Solder wire reaches the tip of a robot's iron through a needle, which hangs on a short steel rod beside the iron. The part wanted holds that rod on the iron.

- The iron's barrel is 17 mm in diameter where the part sits, 66 mm above the tip. It is warm, and must not be dented or drilled.
- The rod is 4 mm in diameter, parallel to the iron, 38 mm from its axis. Its height is set by hand and then locked.
- The part can be turned round the iron and moved along it, then locked. Both locks are worked from the same side.
- Behind the part stands the flat plate of the iron's holder, 37 mm wide, its face 13 mm from the iron's axis.
- Wire feeding pushes the needle with up to 33 N, along a line through the tip that rises at 31° toward the rod.
- Irons are changed often; the setting of the rod should survive it.

One per machine, 300 machines a year.

A set screw on the iron would dent the barrel, so the arm grips all round: a ring with a 17.02 mm bore, a 1.5 mm slit and one M3 screw across it. The ring's wall is 3.5 mm, thin enough to close easily. The ring clears the holder's plate by 1 mm, and the arm turns about 20° either way before it touches the plate. The rod is steel and may be marked, so there a simple M3 set screw is enough, in a bore of 4.03 mm. It stays tight when the ring is opened. Both screws go in from the same side.

The arm is milled from 6061 plate, 9 mm thick and 12 mm wide. The feed force passes the arm's root at 50 mm, which makes 33 × 50 = 1650 N mm; the section has 162 mm³, so 10 MPa. The arm itself hardly bends.

The arm ends 12 mm beyond the rod's axis, and on the other side the lugs reach 20 mm from the iron's axis. Fillets of 3.2 mm join ring and bar, to suit a 6 mm cutter. The slit is cut last, so that the bore stays round while it is reamed.

CAD program (OpenSCAD, mm):

```openscad
// Needle arm.

$fn = 96;

eps = 0.01;

CLEAR_M3 = 3.4;
TAP_M3 = 3;
LEAD_IN = 0.4;
SLIT = 1.5;
IRON_D = 17;
NEEDLE_ARM_T = 9;
ROD_X = 38;
ROD_D = 4;

NEEDLE_CLAMP_X = -16;
NEEDLE_ARM_X = [-20, 50];
NEEDLE_ARM_W = 12;
HUB_D = 24;
HUB_FILLET = 3.2;

// Drills down from z = 0.
module drill(d, depth) {
    translate([0, 0, -depth])
        cylinder(d = d, h = depth + eps);
}

// Reams through a plate of that depth, down from z = 0, with a lead-in at the top.
module ream(d, depth) {
    rotate_extrude()
        polygon([
            [0, eps],
            [d / 2 + LEAD_IN, eps],
            [d / 2 + LEAD_IN, 0],
            [d / 2, -LEAD_IN],
            [d / 2, -depth - eps],
            [0, -depth - eps]
        ]);
}

module outline() {
    // Fillets the inner corners between hub and arm
    offset(r = -HUB_FILLET)
        offset(delta = HUB_FILLET) {
            circle(d = HUB_D);
            translate([NEEDLE_ARM_X[0], -NEEDLE_ARM_W / 2])
                square([NEEDLE_ARM_X[1] - NEEDLE_ARM_X[0], NEEDLE_ARM_W]);
        }
}

difference() {
    linear_extrude(height = NEEDLE_ARM_T, center = true)
        outline();

    // Bores for the iron and the rod
    translate([0, 0, NEEDLE_ARM_T / 2])
        ream(IRON_D + 0.02, NEEDLE_ARM_T);
    translate([ROD_X, 0, NEEDLE_ARM_T / 2])
        ream(ROD_D + 0.03, NEEDLE_ARM_T);

    // Clamp screw: clearance on one side of the slit, thread on the other
    translate([NEEDLE_CLAMP_X, -NEEDLE_ARM_W / 2, 0])
        rotate([90, 0, 0])
            drill(CLEAR_M3, NEEDLE_ARM_W / 2);
    translate([NEEDLE_CLAMP_X, NEEDLE_ARM_W / 2, 0])
        rotate([-90, 0, 0])
            drill(TAP_M3, NEEDLE_ARM_W / 2);

    // Set screw for the rod
    translate([ROD_X, -NEEDLE_ARM_W / 2, 0])
        rotate([90, 0, 0])
            drill(TAP_M3, NEEDLE_ARM_W / 2);

    // Slit from the end of the arm into the iron's bore
    translate([NEEDLE_ARM_X[0] - eps, -SLIT / 2, -NEEDLE_ARM_T / 2 - eps])
        cube([-NEEDLE_ARM_X[0] + eps, SLIT, NEEDLE_ARM_T + 2 * eps]);
}
```
